Link between shoulder and elbow of a welding robot, parallel axes 620 mm apart. Datum: the shoulder carrier's end face; outward is away from the turret.

- Shoulder carrier: 133 mm, nine M12 on 104 in three groups at 30 degree steps, 10 mm pin opposite the elbow.
- Elbow carrier: face 6 mm further out, 98 mm, nine M8 on 76 likewise, 8 mm pin toward the shoulder.
- Both barrels end 50 mm inboard, but a 138 mm step on the elbow's goes on to 36. Reducer cases (183, 133 mm) reach to 20 and 12 with their screw heads.
- Turret's stop pins: 22 mm, radius 123, reaching to 26 inboard, 45 degrees behind upright, 191 ahead; travel 75 back, 135 ahead.
- Elbow stop pin: M16 stud, 146 mm short of the elbow axis, 56 rearward, seat 24 inboard.
- Elbow housing's own stop pin: 22 mm, radius 114, reaching to 26 inboard. It meets the arm's front flank 2 degrees past the lower end of travel, which is 83 below level with the arm upright.
- Both barrels have a notch in front for an 8 mm gauge key, with the arm upright and the forearm level.
- Each reducer's grease drains through its carrier, to an M6 plug in the arm.
- Cables pass through, in 42 mm conduits at both ends, whose holders have two M6 threads 20 apart.

Peak torques: 1,500 and 610 N m. Grease must stay in; spatter outside. 400 yearly.

Every kilogram here loads the shoulder drive, and the harness needs a way through. That calls for a hollow aluminium beam: A356, sand cast round cores and tempered. Walls are 8 mm. The cores open into a recess at each hub, where the conduits enter. Both recesses are open outward, so spatter can get past the conduits into the beam, where it would burn bare cables. So they lie in a silicone-coated glass-fibre sleeve from one conduit to the other, about 400 mm long, which is tied on at both ends before they are drawn through. Spatter still gets into the beam, but not to the cables.

At its narrowest the beam is 136 mm wide. Its inner wall alone would see 1,500,000 / (8 × 136² / 6) = 61 MPa, against a yield of 165.

Torque passes by friction. Nine M12 at 40 kN give 9 × 40,000 × 0.15 × 0.052 = 2,800 N m, and nine M8 at 19 kN give 975. The counterbores take hardened washers, which keep the metal below 140 MPa. Each carrier sits in a bore, 5 mm deep at the elbow but only 3 at the shoulder, with an O-ring recess inside the screws. The shoulder's core takes the other 2 mm, and would take a lead-in at their top with them. So the 0.6 mm lead-in is cut at the core's floor, which leaves 2.4 to centre the carrier.

A cast lug 43 degrees ahead of the arm meets the turret's pins nearly 3 degrees past each end of travel. Both carrier seats are milled in one holding, so the axes are parallel.

The part in build123d (millimetres):

```python
"""Lower arm. The origin is on the shoulder's axis, 120 mm inboard of the datum; -Y is outward, +X runs to the elbow, and +Z is rearward when the arm is upright."""

import math
from functools import cache
from typing import NamedTuple
from build123d import *

ARM = 620  # J2 to J3
STOCK = 3  # left on cast faces for machining
DRAFT = 1.5
WAIST_SEAT = 176
SHOULDER_R, ELBOW_R = 104, 86
SEAM = -70  # both barrels end here, 2 short of the lower arm
SHOULDER_Y = dict(cover=45, motor=14, case=SEAM, carrier=-120, web=-142)
ELBOW_Y = dict(cover=55, motor=22, case=-84, carrier=-126, web=-150)
SHOULDER_CARRIER = 133
ELBOW_CARRIER = 98
ARM_PARTING, ARM_INSIDE, ARM_WALL = -104, -101, 8
WAYS = {"+X": (1, 0, 0), "-X": (-1, 0, 0), "+Y": (0, 1, 0), "-Y": (0, -1, 0), "+Z": (0, 0, 1), "-Z": (0, 0, -1)}


def point(axis, level, u=0, v=0):
    """At that level along the axis; u and v are the other two coordinates, in the order x, y, z."""
    k = "XYZ".index(axis[-1])
    return Vector(*(u, v)[:k], level, *(u, v)[k:])


def face(way, level, at=(0, 0)):
    return Plane(point(way, level, *at), x_dir=WAYS["+Y" if way[1] == "X" else "+X"], z_dir=WAYS[way])


def spots(way, level, points):
    return [face(way, level, p) for p in points]


def polar(r, angle, at=(0, 0)):
    return at[0] + r * math.cos(math.radians(angle)), at[1] + r * math.sin(math.radians(angle))


def corners(w, h, at=(0, 0), r=None):
    return [(at[0] + a * w / 2, at[1] + b * h / 2, *([r] if r else [])) for a, b in ((-1, -1), (1, -1), (1, 1), (-1, 1))]


def span(u0, u1, v0, v1, r=None):
    return corners(u1 - u0, v1 - v0, ((u0 + u1) / 2, (v0 + v1) / 2), r)


def mirrored(half):
    """An outline from the half of it that lies at positive v."""
    return [*half, *((u, -v, *r) for u, v, *r in half[::-1] if v)]


def outline(points, place, inset=0.0):
    """A closed wire through (u, v) or (u, v, corner radius), moved inward by inset; place(u, v) gives the point in space."""
    flat = [Vector(p[0], p[1]) for p in points]
    hand = math.copysign(1, sum(a.cross(b).Z for a, b in zip(flat, flat[1:] + flat[:1])))
    turns = []
    for k, p in enumerate(points):
        come, go = (flat[k] - flat[k - 1]).normalized(), (flat[(k + 1) % len(flat)] - flat[k]).normalized()
        bend = math.atan2(come.cross(go).Z, come.dot(go))
        left = Vector(-(come + go).Y, (come + go).X).normalized()
        corner = flat[k] + left * (hand * inset / math.cos(bend / 2))
        r = max(p[2] - inset * hand * math.copysign(1, bend), 0.5) if len(p) > 2 and p[2] else 0
        back = r * math.tan(abs(bend) / 2)
        crown = corner + left * math.copysign(r / math.cos(bend / 2) - r, bend)
        turns.append([place(q.X, q.Y) for q in (corner - come * back, crown, corner + go * back)])
    edges = []
    for (a, b, c), (d, _, _) in zip(turns, turns[1:] + turns[:1]):
        edges += [Edge.make_three_point_arc(a, b, c)] if (a - c).length > 1e-6 else []
        edges += [Edge.make_line(c, d)] if (c - d).length > 1e-6 else []
    return Wire(edges)


def sketch(axis, level, points, inset=0.0):
    return Face(outline(points, lambda u, v: point(axis, level, u, v), inset))


def prism(axis, points, a, b):
    return Solid.extrude(sketch(axis, a, points), point(axis, b - a))


def block(x0, x1, y0, y1, z0, z1):
    return prism("Z", span(x0, x1, y0, y1), z0, z1)


def rod(axis, d, a, b, at=(0, 0)):
    return Solid.make_cylinder(d / 2, abs(b - a), face("+" + axis, min(a, b), at))


def spun(axis, profile, at=(0, 0)):
    """The profile (radius, place along the axis, corner radius) revolved about the axis."""
    half = outline(profile, lambda r, s: point(axis, s, *polar(r, 233, at)))
    return Solid.revolve(Face(half), 360, Axis(point(axis, 0, *at), WAYS["+" + axis]))


def drafted(axis, points, levels, edge=0, parting=None, draft=DRAFT):
    """An outline drawn from the parting to each of the levels, with draft, and its far edges rounded."""
    parting = levels[0] if parting is None else parting
    slope = math.tan(math.radians(draft))
    solid = Solid.make_loft([sketch(axis, s, points, abs(s - parting) * slope).outer_wire() for s in sorted({*levels, parting})], ruled=True)
    ends = [e for s in levels if s != parting for e in solid.edges().filter_by_position(Axis((0, 0, 0), WAYS["+" + axis]), s - 0.01, s + 0.01)
            if abs(tuple(e.bounding_box().size)["XYZ".index(axis)]) < 0.01]
    return solid.fillet(edge, ends) if edge else solid


def boss(axis, d, a, b, at=(0, 0), edge=0, draft=2):
    """A round boss from a to b, with draft."""
    return spun(axis, [(0, a), (d / 2, a), (d / 2 - abs(b - a) * math.tan(math.radians(draft)), b, edge), (0, b)], at)


def cut(*tools):
    add(list(tools), mode=Mode.SUBTRACT)


PITCH = {3: 0.5, 4: 0.7, 5: 0.8, 6: 1.0, 8: 1.25, 10: 1.5, 12: 1.75, 16: 2.0, 20: 2.5}
CLEARANCE = {3: 3.4, 4: 4.5, 5: 5.5, 6: 6.6, 8: 9, 10: 11, 12: 13.5, 16: 18}
COUNTERBORE = {3: 6.5, 4: 8, 5: 10, 6: 11, 8: 15, 10: 18, 12: 20}
LEAD_IN, DRILL_POINT = 0.6, 0.182  # the cone of a 140 degree drill, in diameters


def peg(place, d, a, b):
    return Solid.make_cylinder(d / 2, b - a, place.offset(a))


class Seat(NamedTuple):
    """A milled face or bore: all that stands up to `rise` above `place`, in a circle or in (length, width, corner radius)."""
    name: str
    place: Plane
    size: float | tuple
    rise: float
    cored: float | tuple = 0  # the casting is open inside this
    fit: bool = False  # H7, with a lead-in at the mouth

    def tools(self):
        if isinstance(self.size, tuple):
            return [self.place * prism("Z", corners(*self.size[:2], r=self.size[2]), 0, self.rise)]
        r, lead = self.size / 2, [(self.size / 2, self.rise - LEAD_IN)] * self.fit
        return [self.place * spun("Z", [(0, 0), (r, 0), *lead, (r + LEAD_IN * self.fit, self.rise), (0, self.rise)])]


class Holes(NamedTuple):
    """Drilled holes, down from their places. thread: tapped so deep, d being the thread's size. sink: counterbore (diameter, depth)."""
    name: str
    places: list
    d: float
    depth: float
    thread: float = 0
    sink: tuple = ()
    ream: bool = False
    above: float = 0  # metal may stand so far above the places
    blind: bool = False
    point: float = DRILL_POINT

    @property
    def drill(self):
        return round(self.d - PITCH[self.d], 2) if self.thread else self.d

    def tools(self):
        steps = [(self.sink[0], -self.sink[1])] if self.sink else []
        steps += [(self.d, -min(self.thread, self.depth))] if self.thread else []
        steps += [(self.drill, -self.depth)] if self.thread < self.depth else []
        tops = [self.above, *(z for _, z in steps)]
        tool = spun("Z", [(0, self.above), *((d / 2, s) for (d, z), top in zip(steps, tops) for s in (top, z)), (0, -self.depth - self.point * self.drill)])
        return [tool.moved(p.location) for p in self.places]


class Screws(NamedTuple):
    """A screwed joint. places lie on the face that is tapped and look toward the heads; grip is what the screws clamp."""
    places: list
    size: float
    length: float
    grip: float
    kind: str = "ISO4762"
    washer: tuple = (0, 0)  # diameter and thickness of what lies under each head

    @property
    def engaged(self):
        return self.length - self.grip - self.washer[1]

    @property
    def standard(self):
        return f"{self.kind} {'' if self.kind == 'TAPPING' else 'M'}{self.size:g}x{self.length:g}"

    def seen_from(self, place):
        """The same joint in the coordinates of a piece that stands at that place."""
        return self._replace(places=[Plane(place.location.inverse() * p.location) for p in self.places])

    def tapped(self, name, through=0):
        thread = math.ceil(self.engaged + 1.5 * PITCH[self.size] + 0.3)
        if through:
            return Holes(name, self.places, self.size, through, through)
        return Holes(name, self.places, self.size, thread + math.ceil(1.5 * PITCH[self.size] + 0.4), thread)

    def clear(self, name="", sunk=0, above=0):
        """Clearance holes from the heads' side, with counterbores `sunk` deep."""
        return Holes(name, [p.offset(self.grip + sunk) for p in self.places], CLEARANCE[self.size], self.grip + sunk,
                     sink=(max(COUNTERBORE[self.size], self.washer[0] + 1), sunk) if sunk else (), above=above)

    def clear_from_behind(self, name, start=0):
        return Holes(name, [Plane(p.offset(start).origin, p.x_dir, -p.z_dir) for p in self.places], CLEARANCE[self.size], self.grip - start)

    def pegs(self, d=None, a=0, b=None):
        """Plain through holes in sheet or in a bought part."""
        return [peg(p, d or CLEARANCE[self.size], a - 0.01, (self.grip if b is None else b) + 0.01) for p in self.places]

    def sockets(self):
        """Tapped holes in a bought part."""
        return [peg(p, self.size, -self.engaged - 3, 0) for p in self.places]

    def threads(self):
        return [{"male": False, "d": self.size, "pitch": PITCH[self.size], "from": tuple(p.origin), "to": tuple(p.offset(-self.engaged - 3).origin)} for p in self.places]


class Dowels(NamedTuple):
    """Pins, half in each of two pieces. places lie on the face that they are pressed into, and look toward the other piece."""
    places: list
    d: float
    length: float

    @property
    def standard(self):
        return f"ISO2338 {self.d:g}x{self.length:g}"

    def reamed(self, name, far=False, through=0):
        """far: the holes of the other piece."""
        places = [Plane(p.origin, p.x_dir, -p.z_dir) if far else p for p in self.places]
        return Holes(name, places, self.d, through or self.length / 2 + 1.5, ream=True, blind=not through)

    def sockets(self, far=False):
        """Pin holes in a bought part. far: it takes the pins' free halves."""
        deep = self.length / 2 + 1
        return [peg(p, self.d, *((0, deep) if far else (-deep, 0))) for p in self.places]


NOTCH = 8  # a gauge key lies in the notches of two links when their axis is at zero; the arm's are on its front edge


def zero_notch(way, level, floor, angle, at=(0, 0), deep=4, name="zero notch"):
    """Open to the rim and to the face at that level; floor is its radius about the axis."""
    size = (14, NOTCH) if angle % 180 == 0 else (NOTCH, 14)
    return Seat(name, face(way, level, polar(floor + 7, angle, at)).offset(-deep), (*size, 2.5), deep)


def machine(cuts):
    for kind in (Seat, Holes):
        if tools := [tool for feature in cuts if isinstance(feature, kind) for tool in feature.tools()]:
            cut(*tools)


class Casting(NamedTuple):
    """The pattern's body, and the cores with their prints."""
    body: Part
    cores: tuple = ()


def threes(d, apart, at=(0, 0)):
    return [polar(d / 2, 180 + 120 * k + apart * j + 60, at) for k in range(3) for j in (-1, 0, 1)]


STOP_R = 123
ARM_LUG = 43
SHOULDER_ARM_SCREWS = Screws(spots("-Y", SHOULDER_Y["carrier"], threes(104, 30)), 12, 35, 16, washer=(24, 2.5))
ELBOW_ARM_SCREWS = Screws(spots("-Y", ELBOW_Y["carrier"], threes(76, 30, (ARM, 0))), 8, 30, 16, washer=(16, 1.6))
SHOULDER_DOWEL = Dowels([face("-Y", SHOULDER_Y["carrier"], (-52, 0))], 10, 20)
ELBOW_DOWEL = Dowels([face("-Y", ELBOW_Y["carrier"], (ARM - 38, 0))], 8, 20)
ARM_PIN_SPOT = (ARM - 146, 56)
ARM_PIN_FACE = ARM_INSIDE + 5
ARM_PIN = Screws([face("+Y", ARM_PIN_FACE, ARM_PIN_SPOT)], 16, 18, 0)
HOLDER_X = 119  # of the conduit holders, from each axis
HOLDER_SCREWS = Screws(spots("+Y", ARM_INSIDE - ARM_WALL, mirrored([(HOLDER_X, 10), (ARM - HOLDER_X, 10)])), 6, 16, ARM_WALL, "ISO7380")
GREASE_OUT = {"waist": face("-Z", WAIST_SEAT - 18, polar(45, 135)), "shoulder": face("-Y", SHOULDER_Y["web"], (24, 0)), "elbow": face("-Y", ELBOW_Y["web"], (ARM - 20, 0))}
FACE_CORD = 2
FACE_SEALS = {name: (place.offset(-0.75 * FACE_CORD), d) for name, place, d in (
    ("waist", face("+Z", WAIST_SEAT), 102), ("shoulder", face("+Y", SHOULDER_Y["carrier"]), 84), ("elbow", face("+Y", ELBOW_Y["carrier"], (ARM, 0)), 62))}


def seal_recess(name):
    return Seat(f"{name} O-ring recess", *FACE_SEALS[name], 0.75 * FACE_CORD)


def dog_bone(y_shoulder, y_elbow, shoulder, waist, elbow):
    """The lower arm's outline at one depth: a circle about each axis, joined by hollow arcs that leave that half width."""
    a, b = shoulder - waist, elbow - waist
    p, q, s = 1 / a - 1 / b, 2 * ARM / b, -ARM ** 2 / b - shoulder + elbow
    x = (-q + math.sqrt(q * q - 4 * p * s)) / (2 * p)
    hollow = (x * x / a - shoulder - waist) / 2
    centre = Vector(x, waist + hollow)
    low, high = centre.normalized() * shoulder, Vector(ARM, 0) + (centre - Vector(ARM, 0)).normalized() * elbow
    at = Plane((0, y_shoulder, 0), x_dir=(ARM, y_elbow - y_shoulder, 0), z_dir=(y_elbow - y_shoulder, -ARM, 0))
    path = [(low.X, low.Y), (x, waist), (high.X, high.Y), (ARM + elbow, 0), (high.X, -high.Y), (x, -waist), (low.X, -low.Y), (-shoulder, 0), (low.X, low.Y)]
    return Wire([Edge.make_three_point_arc(*(at.from_local_coords(p) for p in path[k:k + 3])) for k in (0, 2, 4, 6)])


ARM_ROWS = [(ARM_PARTING, ARM_PARTING, 103, 68, 87), (-148, -136, 100, 65, 83), (-180, -160, 91, 50, 68), (-196, -173, 83, 27, 59)]
ARM_ROOM = [(ARM_INSIDE - ARM_WALL, ARM_INSIDE - ARM_WALL, 95, 60, 79), (-146, -134, 92, 57, 75), (-175, -156, 84, 44, 62), (-188, -165, 77, 24, 54)]


def creased(rows):
    """Rows for flat facets with softly rounded creases between them."""
    between = lambda a, b, share: [u + (v - u) * share for u, v in zip(a, b)]
    return [rows[0], *(between(a, b, share) for a, b in zip(rows, rows[1:]) for share in (0.15, 0.5, 0.85)), rows[-1]]


def teardrop(r, tip, nose, at=0):
    """A circle about the axis, drawn out along the arm to a smaller one."""
    side, angle = math.copysign(1, tip), math.degrees(math.acos((r - nose) / abs(tip)))
    big = [polar(r / math.cos(math.radians((180 - angle) / 4)), angle + (180 - angle) * k / 4) for k in (3, 1)]
    small = polar(nose / math.cos(math.radians(angle / 2)), angle / 2, (abs(tip), 0))
    return mirrored([(at + side * u, v, radius) for (u, v), radius in ((big[0], r), (big[1], r), (small, nose))])


@cache
def lower_arm_casting():
    """Aluminium; a closed beam whose core opens into the two recesses that the conduits enter, and a core in each hub."""
    s, e = SHOULDER_Y, ELBOW_Y
    with BuildPart() as body:
        add(Solid.make_loft([dog_bone(*row) for row in creased(ARM_ROWS)]))
        add(Solid.make_loft([dog_bone(*ARM_ROWS[0]), dog_bone(SEAM - 2, SEAM - 2, 102, 67, 86)], ruled=True))
        with BuildPart(mode=Mode.SUBTRACT):
            add(block(5, ARM - 5, ARM_INSIDE, -60, -120, 120))
            cut(boss("Y", 216, ARM_INSIDE - 1, -59), boss("Y", 222, ARM_INSIDE - 1, -59, (ARM, 0)))
        add(Rot(0, ARM_LUG, 0) * drafted("Y", span(96, STOP_R + 10, -11, 11, 4), (ARM_PARTING, SEAM - 3)))  # stop lug
        add(boss("Y", 28, ARM_PARTING, ARM_PIN_FACE + STOCK, ARM_PIN_SPOT))
    with BuildPart() as core:
        add(Solid.make_loft([dog_bone(*row) for row in ARM_ROOM], ruled=True) & block(40, ARM - 40, -220, -90, -120, 120))
        cut(rod("Y", 206, -220, -90), rod("Y", 172, -220, -90, (ARM, 0)), boss("Y", 32, ARM_INSIDE, ARM_PIN_FACE - 34, ARM_PIN_SPOT, edge=6, draft=5))
        add(drafted("Y", teardrop(75, 108, 27), (s["web"] - STOCK, -225), draft=1.2))
        add(drafted("Y", teardrop(53, -135, 26, ARM), (e["web"] - STOCK, -205), draft=1.2))
    shoulder = spun("Y", [(0, s["carrier"] + STOCK), (69, s["carrier"] + STOCK), (69.2, s["carrier"] + 8), (93, s["carrier"] + 8, 5), (94.5, SEAM - 2), (92, -45), (0, -45)])
    elbow = spun("Y", [(0, e["carrier"] + 8), (72, e["carrier"] + 8, 8), (77, SEAM - 2), (75, -45), (0, -45)], (ARM, 0))
    return Casting(body.part, (core.part, shoulder, elbow))


ARM_GREASE_HOLES = Holes("grease outlets", [GREASE_OUT["shoulder"], GREASE_OUT["elbow"]], 6, 24, 9)
ARM_PIN_HOLE = ARM_PIN.tapped("stop pin")
ARM_HOLDER_HOLES = HOLDER_SCREWS.clear("conduit holder screws")  # they also hold the casting on the mill
LOWER_ARM_CUTS = [
    Seat("shoulder hub face", face("+Y", SHOULDER_Y["carrier"] + 5), 150, 47),
    Seat("shoulder carrier seat", face("+Y", SHOULDER_Y["carrier"]), SHOULDER_CARRIER, STOCK, fit=True),  # up to the core's floor, where its lead-in is
    Seat("elbow hub face", face("+Y", ELBOW_Y["carrier"] + 5, (ARM, 0)), 116, 40),
    Seat("elbow carrier seat", face("+Y", ELBOW_Y["carrier"], (ARM, 0)), ELBOW_CARRIER, 5, fit=True),
    Seat("stop pin face", ARM_PIN.places[0], 36, STOCK + 1),
    Seat("shoulder screw face", face("-Y", SHOULDER_Y["web"]), 140, STOCK + 1),
    Seat("elbow screw face", face("-Y", ELBOW_Y["web"], (ARM, 0)), 98, STOCK + 1),
    seal_recess("shoulder"),
    seal_recess("elbow"),
    *(Seat(f"{name} dowel hole", face("+Y", p.origin.Y - pin.length / 2 - 1, (p.origin.X, 0)), pin.d, pin.length / 2 + 1, fit=True)
      for name, pin in (("shoulder", SHOULDER_DOWEL), ("elbow", ELBOW_DOWEL)) for p in pin.places),
    zero_notch("+Y", SEAM - 2, SHOULDER_R - 6, -90, name="shoulder zero notch"),
    zero_notch("+Y", SEAM - 2, ELBOW_R - 5, -90, (ARM, 0), name="elbow zero notch"),
    SHOULDER_ARM_SCREWS.clear("shoulder carrier screws", sunk=6),
    ELBOW_ARM_SCREWS.clear("elbow carrier screws", sunk=8),
]
casting = lower_arm_casting()
cuts = [ARM_HOLDER_HOLES, *LOWER_ARM_CUTS, ARM_GREASE_HOLES, ARM_PIN_HOLE]

with BuildPart() as piece:
    add(casting.body)
    for core in casting.cores:
        cut(core)
    machine(cuts)

result = piece.part
```
